- A band under the flat roof of a wall lantern, to hide the air outlets from view and from wind-blown rain. It must not choke them.
- Datum: the centre of the body's back plane, level with the roof's underside; the wall is 8 mm behind.
- The roof reaches 92.5 mm to each side, 134.5 mm forward and 6 mm back.
- The body is 152 mm wide and 118 mm deep. Its outlets are notches in the top 5.5 mm of front and sides, 375 mm2 together. Its windows begin 14.5 mm down and must stay unshaded.
- Sealant on the wall reaches 79 mm to each side of the centre.
- The roof is 2.3 mm mild steel. The band comes off with it.
- It carries only itself. 600 a year.

The depth is bounded on both sides: over 5.5 mm to cover the outlets, under 14.5 mm to leave the windows free. I take 12.5 mm, which hangs 7 mm below the outlets and ends 2 mm above the windows.

In plan it is a U, 170 mm wide, standing 7.5 mm clear of the body in front and at the sides. Air drops through that gap, which in front alone is over 1,000 mm2, far more than the 375 of the outlets. The roof still overhangs it by 7.5 mm, so drips fall outside. The sides run back to the roof's rear edge, 2 mm from the wall, and pass outside the sealant.

It is one strip of 1.52 mm mild steel, laser cut and folded twice with an inside radius of one thickness. There is no joint at the front corners to grind. It is welded under the roof, then plated and powder coated with it.

CAD program (CadQuery, mm):

```python
"""Skirt. The front's outer face is on z = 0 and the sides run along z toward the wall; y is up, from half the height.
The brief's datum is at x = 0, y = 6.25, z = 127."""

import cadquery as cq

SHEET = 1.52
CAGE_W = 152
CAGE_D = 118
SKIRT_OUT = 9
SKIRT_H = 12.5
ROOF_BACK = 6  # roof and skirt run on behind the cage, over the wall seal
SKIRT_W, SKIRT_D = CAGE_W + 2 * SKIRT_OUT, CAGE_D + SKIRT_OUT + ROOF_BACK
width = SKIRT_W
depth = SKIRT_D
length = SKIRT_H
t = SHEET

inside = (
    cq.Workplane("XY", origin=(0, 0, t))
    .box(width - 2 * t, length, depth - t, centered=(True, True, False))
    .faces("<Z")
    .edges("|Y")
    .fillet(t)
)

u = (
    cq.Workplane("XY")
    .box(width, length, depth, centered=(True, True, False))
    .faces("<Z")
    .edges("|Y")
    .fillet(2 * t)
    .cut(inside)
)

result = u
```
